- A gear in a boring mill's feed box must slip at about 80 N m before anything breaks. This part carries the slip clutch on a 30.015 mm shaft with a key 8 x 7 x 25.
- Datum: the front face of the shaft's rear ball bearing; distances run forward. A spacer tube ends at 58 mm, and the key's middle is at 29.
- The gear's web has a 50 mm bore and lies from 11 to 23 mm, in a recess 185 mm wide. It must turn on this part when it slips.
- A friction lining, 120 x 50.3 x 3, lies on each side of the web.
- In front is an 8 mm pressure plate, from 26 to 34 mm. Its 50.4 mm bore has two flats 46.3 mm apart; it must slide, but not turn.
- A disc spring, 100 x 51, gives 8.8 kN at 5.1 mm height. A lock nut M50x1.5, 14 mm wide, sets it.
- It runs in oil at 418 rpm; friction is taken as 0.1.
- 20 a year.

The slip torque follows from the bought spring: 2 x 0.1 x 8,800 N x 0.0449 m = 79 N m, with 44.9 mm as the linings' effective radius.

- **One piece:** seat, flange and thread are turned from C45, so the clamping force closes within the hub and doesn't load the shaft's bearings.
- **Flange:** 120 mm wide, to back the whole lining, and 6 mm thick. Its root sees 6 x 8,800 x 19.9 / (2π x 25 x 6²) = 186 N/mm², without counting the ring's own stiffness.
- **Gear seat:** 49.95 mm and fully round under the 50 mm web, so the gear runs true as it slips.
- **Flats:** 46 mm across, for the pressure plate. They end 2 mm past it, which lets it follow as the linings wear. They lie a quarter turn from the keyway, where they don't thin the wall over it.
- **Rear boss:** 40 mm wide and 2 mm long. It meets the bearing's inner ring and keeps the flange off the standing outer one.

The bore is ground after the keyway is broached.

The model, in FreeCAD:

```python
"""Overload hub. A disc spring clamps the reduction wheel between two linings against this hub's flange.

z = 0 is the hub's front end, and z runs back to the bearing's face at 58: a distance in the brief is 58 - z.
"""

import FreeCAD as App
import Part
from FreeCAD import Vector

SIDES = (-1, 1)
PLAY = 0.05  # ways and running fits
KEY_W, KEY_TOP, KEY_ROOM = 8, 18, (0.02, 0.3)  # DIN 6885 in a 30 shaft, and what a hub's keyway is wider and deeper
OVERLOAD_L = 58
OVERLOAD_THREAD = (0, 24)
LINING_D = 120
LINING_T = 3
WEB_Z = (35, 47)


def both(half):
    return (-half, half)


def about(middle, width):
    return (middle - width / 2, middle + width / 2)


def on_side(sign, span):
    return (sign * span[0], sign * span[1])


def block(x, y, z):
    (x0, x1), (y0, y1), (z0, z1) = sorted(x), sorted(y), sorted(z)
    return Part.makeBox(x1 - x0, y1 - y0, z1 - z0, Vector(x0, y0, z0))


def outline(points):
    return Part.Face(Part.makePolygon(points + points[:1]))


def spun(profile):
    """A solid of revolution about z from (radius, z) points."""
    return outline([Vector(r, 0, z) for r, z in profile]).revolve(Vector(0, 0, 0), Vector(0, 0, 1), 360)


def turned(start, *steps, edge):
    """Steps of (diameter, up to z) from z = start, with a chamfer on both ends."""
    profile, z = [], start
    for d, end in steps:
        profile += [(d / 2, z), (d / 2, end)]
        z = end
    first, last = profile[0][0], profile[-1][0]
    profile = [(first - edge, start), (first, start + edge), *profile[1:-1], (last, z - edge), (last - edge, z)]
    return spun([(0, start), *profile, (0, z)])


def lead_ins(d, span, edge=0.5):
    """A bore with a chamfer at each mouth."""
    (low, high), r = span, d / 2
    return spun([(0, low), (r + edge, low), (r, low + edge), (r, high - edge), (r + edge, high), (0, high)])


def keyed_bore(span, d=30, key_w=KEY_W, key_top=KEY_TOP):
    return lead_ins(d, span), block((0, key_top + KEY_ROOM[1]), about(0, key_w + KEY_ROOM[0]), span)


OVERLOAD_FLATS = 46

hub = turned(
    0,
    (50, OVERLOAD_THREAD[1]),
    (47.7, OVERLOAD_THREAD[1] + 3),
    (50 - PLAY, WEB_Z[1] + LINING_T),
    (LINING_D, OVERLOAD_L - 2),
    (40, OVERLOAD_L),
    edge=1,
)
for tool in keyed_bore((0, OVERLOAD_L)):
    hub = hub.cut(tool)
for s in SIDES:
    hub = hub.cut(block(both(30), on_side(s, (OVERLOAD_FLATS / 2, 30)), (0, WEB_Z[0] - 1)))

result = hub.removeSplitter()
Part.show(result)
```
